- Closes the electronics tower of a balance and carries the sliding glass door above its weighing chamber.
- Datum, in mm: pan axis, y rearward; z = 0 on the tower's top.
- Tower: 187 wide, but 182 in front of y 84; to y 152, walls 2.5. Its front is an arc through (±80, 75) and (0, 97). M3 threads at (±89.5, 88) and (±89.5, 134).
- Front posts: tops at z 0, M3 at (±95.8, -76.8). Between them a 3 mm pane ends at z -0.5.
- Top door: 176 x 183.5, 0.24 kg, underside at z 6, front edge y -73.5. It slides back 145 with at most 2 N, until its 10 mm knob, hanging below at y -53, is stopped.
- Side doors pass at x ±94.3.
- Cover frame above: 2.2 mm screws from below at (±91.1, -55), (±91.1, 62). Its rails reach 1.7 mm over the door's edges, 0.5 mm above the glass, back to y 146.
- Chamber opening 168 wide.
- 30 g shock: 71 N from the door. 3,000 yearly.

Lid, door track and front bar can be one piece, so I mould them in ABS. Glass slides on it easily: 0.24 kg at a friction of about 0.3 takes 0.7 N, against 2 N allowed.

The plate is 3 mm thick with its top at z 6. A rim 3 mm high under it stands on the tower's walls. Beside the opening, two ledges support 4 mm of the door's edge on each side. They span about 148 mm and would sag as plain strips, so each has a rib beneath it, 7.5 mm deep, along the opening.

The opening's rear edge follows the tower's arc. Its middle, at y 97, catches the door's knob after 145 mm, so no separate stop is needed. By then the door's middle lies 11 mm behind the roof's rear edge, and the door would tip; the cover frame's rails hold its front down, which raises the push to about 0.9 N.

The door's edges run partly over the four tower screws. Their heads, 2.4 mm high, therefore sit in cups 2.6 mm deep. The post screws lie in front of the door and need no cups. A bar above the front pane leaves only 0.5 mm for air.

The part in CadQuery (millimetres):

```python
"""Roof. The tower's lid, with the two ledges on which the top door slides.

The tower's top, z = 0 in the brief, lies at z = 316.5 here.
"""

from math import radians, sqrt, tan
import cadquery as cq

DOOR_X = 95.8
PANE_Y = -76.8
TOWER_TOP_Z = 316.5
ROOF_Z = 322.5
POST_OUT = 3.5
POST_IN = 7.3
TOWER_X = 93.3
TOWER_FRONT_Y = 75
TOWER_REAR_Y = 152
BAY_X = 80
BAY_Y = 97
TOWER_PORTS = [(x, y) for x in (-89.5, 89.5) for y in (88, 134)]
POSTS = [(-DOOR_X, PANE_Y), (DOOR_X, PANE_Y)]
ROOF_T, ROOF_X, CHAMBER_X, CUP_DEPTH = 3, 93.8, 84, 3
SKIRT_Z = 311.5
FRAME_SCREWS = [(x, y) for x in (-91.1, 91.1) for y in (-55, 62)]
TOP_DOOR_Y = -73.5
SIDES = (-1, 1)


def slope(angle):
    return tan(radians(angle))


def boss(x, y, tip_z, root_z, d, draft):
    """A drafted round boss or core pin, d across at its tip."""
    root_r = d / 2 + abs(root_z - tip_z) * slope(draft)
    return (
        cq.Workplane("XZ", origin=(x, y, 0))
        .polyline([(0, tip_z), (d / 2, tip_z), (root_r, root_z), (0, root_z)])
        .close()
        .revolve(360, (0, 0, 0), (0, 1, 0))
    )


def pad(x, y, tip_z, root_z, draft):
    """A drafted block that spans x and y at its tip."""
    grow = abs(root_z - tip_z) * slope(draft)
    width, depth = abs(x[1] - x[0]), abs(y[1] - y[0])
    return (
        cq.Workplane("XY", origin=(sum(x) / 2, sum(y) / 2, tip_z))
        .rect(width, depth)
        .workplane(offset=root_z - tip_z)
        .rect(width + 2 * grow, depth + 2 * grow)
        .loft(ruled=True)
    )


def tower_plan(z, inset=0, step_y=84):
    """The tower's outline, with the concave wall toward the chamber."""
    rise = BAY_Y - TOWER_FRONT_Y
    bay_r = (BAY_X**2 + rise**2) / (2 * rise)
    front_y = TOWER_FRONT_Y + inset
    corner_x = sqrt((bay_r + inset) ** 2 - (front_y - BAY_Y + bay_r) ** 2)
    right = [
        (corner_x, front_y),
        (91 - inset, front_y),
        (91 - inset, step_y + inset),
        (TOWER_X - inset, step_y + inset),
        (TOWER_X - inset, TOWER_REAR_Y - inset),
    ]
    return (
        cq.Workplane("XY", origin=(0, 0, z))
        .polyline(right + [(-x, y) for x, y in reversed(right)])
        .threePointArc((0, BAY_Y + inset), right[0])
        .close()
        .val()
    )


def tower_block(top_z, bottom_z, inset, draft, step_y=84):
    """A block with the tower's outline, which narrows downward by the draft."""
    bottom_inset = inset + (top_z - bottom_z) * slope(draft)
    sections = [tower_plan(top_z, inset, step_y), tower_plan(bottom_z, bottom_inset, step_y)]
    return cq.Workplane(obj=cq.Solid.makeLoft(sections, True))


under, front = ROOF_Z - ROOF_T, PANE_Y - POST_OUT

# The plate, open over the chamber
opening = pad((-CHAMBER_X, CHAMBER_X), (TOP_DOOR_Y + 3, BAY_Y + 8), ROOF_Z, under, 1).cut(
    tower_block(ROOF_Z, under, 0, 1)
)
roof = pad((-ROOF_X, ROOF_X), (front, TOWER_REAR_Y), ROOF_Z, under, -1).cut(opening)

# The rim on the tower's walls, with a block at each port
core = tower_block(under, TOWER_TOP_Z, 2.2, -1)
port_x = TOWER_X - TOWER_PORTS[-1][0] - 0.1
for x, y in TOWER_PORTS:
    core = core.cut(pad((x - port_x, x + port_x), (y - 5, y + 5), under, TOWER_TOP_Z, -1))
rim = tower_block(under, TOWER_TOP_Z, 0.1, 1, step_y=TOWER_PORTS[0][1] - 5 - 0.1).cut(core)
roof = roof.union(rim)

# The rib over the pane
roof = roof.union(
    pad((-ROOF_X + 0.5, ROOF_X - 0.5), (PANE_Y - 1, PANE_Y + 1), under, TOWER_TOP_Z, -1)
)

# The ribs under the door's ledges
for s in SIDES:
    roof = roof.union(
        pad(
            (s * (CHAMBER_X + 0.2), s * (CHAMBER_X + 1.8)),
            (PANE_Y + POST_IN + 1, TOWER_FRONT_Y - 1.5),
            SKIRT_Z + 0.5,
            under + 0.5,
            1,
        )
    )

# Post bosses and screw holes
for x, y in POSTS:
    roof = roof.union(boss(x, y, TOWER_TOP_Z, ROOF_Z, 6.8, 1))
for x, y in POSTS + TOWER_PORTS:
    roof = roof.cut(boss(x, y, TOWER_TOP_Z - 1, ROOF_Z + 1, 3.5, 1))
for x, y in TOWER_PORTS:
    roof = roof.cut(boss(x, y, ROOF_Z - CUP_DEPTH + 0.4, ROOF_Z + 1, 6.1, 1))
for x, y in FRAME_SCREWS:
    roof = roof.cut(boss(x, y, under - 1, ROOF_Z + 1, 2.7, 1))

result = roof
```
